- Job: tie the two frame rails of a small tractor together between the rear bulkhead and the front axle, so that the frame does not rack.
- Rails: upright steel tubes, 100 mm high, with 8 mm outside corner radii. Their inner faces are 250 mm apart.
- Position: its middle is 838 mm ahead of the bulkhead's front face and 305 mm behind the nearer front axle bracket.
- Load: a 4 kN side push at the front axle bends each end of this part by about 1.2 kN m in the horizontal plane.
- Room: it must stay within the rails' height, as the battery sits above them.
- Mud, rain and hose washing.
- 100 a year.

Racking bends this piece about a vertical axis, so its fore-and-aft width matters. I take 50 × 80 × 4 mm hollow section in S355 with the 50 mm side fore and aft. Its modulus that way is 14.6 cm³, so 1.2 kN m gives 82 MPa.

The 80 mm height fits on the flat of the rail's side: 100 mm less two 8 mm corners leaves 84 mm. The sawn end therefore lands wholly on flat metal.

It is sawn square to 250 mm, drilled, welded in and painted with the frame. The welds close both ends, so an 8 mm hole goes through the bottom wall, and that wall only, to let hot air and water out. At mid-height in the front and rear walls it would vent as well, but this part is hosed down: water would get in and stand up to 32 mm deep on bare steel. Those are also the walls that racking stresses most. I put the hole at mid-length, where the racking moment passes through zero.

The part in FreeCAD (millimetres):

```python
"""Cross member. Z runs along it from the right rail's inner face to the left rail's; X points forward and Y down."""

import FreeCAD as App
import Part
from FreeCAD import Vector

RAIL_MID = 150
RAIL_IN = RAIL_MID - 25
CROSS_SECTION = (50, 80, 4)


def rounded(w, h, length, radius):
    bar = Part.makeBox(w, h, length, Vector(-w / 2, -h / 2, 0))
    return bar.makeFillet(radius, [e for e in bar.Edges if e.BoundBox.ZLength > length / 2])


def cross_hole(d, through, along=Vector(1, 0, 0), reach=200):
    return Part.makeCylinder(d / 2, 2 * reach, through - along * reach, along)


def box_section(w, h, wall, length):
    return rounded(w, h, length, 2 * wall).cut(rounded(w - 2 * wall, h - 2 * wall, length, wall))


section = CROSS_SECTION
length = 2 * RAIL_IN
hole = cross_hole(8, Vector(0, section[1] / 2, RAIL_IN), Vector(0, 1, 0), 10)  # vent and drain, through the bottom wall only

result = box_section(*section, length).cut(hole)
Part.show(result)
```
